We need a pin that joins the two plates of a belay device for good and lets the front one swing by hand.

Measured forward from the rear plate's front face: the rear plate lies from -3 to 0 mm, with a 6 mm hole countersunk at 90 degrees to 8 mm behind. A steel eye with a 7.5 mm bore fills 0 to 15.5 mm. The swinging plate, 3 mm thick with a 7.5 mm bore, follows up to 18.5 mm. It must turn freely without rocking noticeably.

In a hard fall the eye pushes sideways with 8 kN, half to each plate. The rear end must be flush. The front end is touched by hands and rope. Rain and grit, no oil; 200,000 a year.

Each plate takes 4 kN, so the 6 mm tail sees 4000 / 28.3 = 141 MPa in shear. That is modest for steel, but the shank also has to resist wear from grit. Stainless 420 does both: the shank is hardened, and the tail stays soft so that it can be riveted into the countersink without cracking.

The shank is 7.4 mm, which gives 0.1 mm of play in both bores. Its step from 6 to 7.4 mm rests on the rear plate and fixes the height, so riveting can't clamp the swinging plate. The head begins at 18.65 mm and leaves that plate 0.15 mm of end play.

The head is 10 mm wide, 1.5 mm high and domed, with no edge for hand or rope. Every diameter grows from tail to head, so the pin can be cold headed in two blows, without chips.

CAD program (FreeCAD, mm):

```python
"""Hinge pin."""

import FreeCAD as App
import Part
from FreeCAD import Vector

BASE_T = 3
SIDE_T = 3
GAP = 15.5  # between the plates
RUN = 0.1
HINGE_BORE = 7.5
TAIL_D = 6
SINK_D = 8
HEAD_R = 5
END_PLAY = 0.15
HINGE_R = (HINGE_BORE - RUN) / 2
HEAD = GAP + SIDE_T + END_PLAY
TAIL = [(0, -BASE_T), (SINK_D / 2, -BASE_T), (TAIL_D / 2, (SINK_D - TAIL_D) / 2 - BASE_T), (TAIL_D / 2, 0)]  # riveted flush
HINGE_PIN = [(HINGE_R, 0), (HINGE_R, HEAD), (HEAD_R, HEAD), (HEAD_R, HEAD + 0.8), (3.8, HEAD + 1.5), (0, HEAD + 1.5)]

profile = TAIL + HINGE_PIN


def circles_at(shape, z):
    return [e for e in shape.Edges if isinstance(e.Curve, Part.Circle) and abs(e.Curve.Center.z - z) < 1e-5]


points = [Vector(r, 0, z) for r, z in profile]
face = Part.Face(Part.makePolygon(points + points[:1]))
pin = face.revolve(Vector(0, 0, 0), Vector(0, 0, 1), 360)
pin = pin.makeFillet(0.8, circles_at(pin, HEAD + 0.8))
result = pin.makeFillet(1.5, circles_at(pin, HEAD + 1.5))
Part.show(result)
```
